A prosthetic wrist is turned by hand and should click into place every 15°. Design the track for its two sprung balls.

- The balls are 3 mm in diameter, sit opposite each other 16.8 mm from the axis, and are sprung. Fully out, they stand 0.8 mm out of their housing and press with 19 N each; pushed in, with 30 N.
- They must hold at least 0.7 N·m and still let the wearer turn the wrist.
- The track lies on the face of an aluminium flange, 38 mm in diameter, round a 19.5 mm shoulder.
- Two 2 mm dowels stand in that face, opposite each other at 13 mm radius and midway between two click positions.
- From flange face to the balls' housing there are 1.2 mm.
- The balls must not wear the aluminium.
- Greased, in sweaty surroundings; 200 a year.

Holes make good detents here, because a laser cuts all 24 in one pass and their rims act as seats. A 3 mm ball in a 2.4 mm hole sinks 0.6 mm. In a 1 mm plate it therefore never reaches the aluminium behind, and 0.2 mm remain between plate and housing.

The rim's contact angle turns each newton of spring force into 1.33 N of holding force. A seated ball is fully out, 0.2 mm across the gap and 0.6 mm into its hole, so it presses with 19 N. Two balls at 19 N and 16.8 mm hold 0.85 N·m. Their force climbs toward 30 N only as they leave the holes, and the rim's slope eases faster than that, so 0.85 N·m is also the most that the wearer must overcome, friction apart. Between neighbouring holes lie 2.0 mm of land.

The balls run over the same rims at every click, so the ring is 420 stainless, hardened after cutting. Tumbling rounds the rims. The 2.15 mm dowel holes fit loosely enough for a laser-cut edge. Adhesive holds the ring to its flange and carries the torque; should it let go, the dowels catch the ring after 0.075 mm, a third of a degree.

CAD program (build123d, mm):

```python
"""Ratchet ring. The hardened track of the wrist's two balls"""

import cmath
import math
from build123d import *

PIN = 2
SHOULDER_D = (19.5, 23.5)
FLANGE_D = 38
DETENT_R = 16.8
DETENTS = 24
DIMPLE_D = 2.4
RATCHET_T, RATCHET_DOWEL_R, RATCHET_DOWELS = 1, 13, (67.5, 247.5)
UP = (Align.CENTER, Align.CENTER, Align.MIN)
CUT = Mode.SUBTRACT


def turned(point, degrees):
    return point * cmath.rect(1, math.radians(degrees))


def polar(r, degrees, z=0):
    return turned(r, degrees).real, turned(r, degrees).imag, z


def rod(d, z0, z1, place=Location(), mode=Mode.ADD):
    with Locations(place * Pos(0, 0, z0)):
        Cylinder(d / 2, z1 - z0, align=UP, mode=mode)


RATCHET_HOLES = [*(polar(DETENT_R, 360 * k / DETENTS, DIMPLE_D) for k in range(DETENTS)),
                 *(polar(RATCHET_DOWEL_R, a, PIN + 0.15) for a in RATCHET_DOWELS), (0, 0, SHOULDER_D[0] + 0.2)]

with BuildPart() as part:
    rod(FLANGE_D, 0, RATCHET_T)
    for x, y, d in RATCHET_HOLES:
        rod(d, 0, RATCHET_T, Pos(x, y), CUT)

result = part.part
```
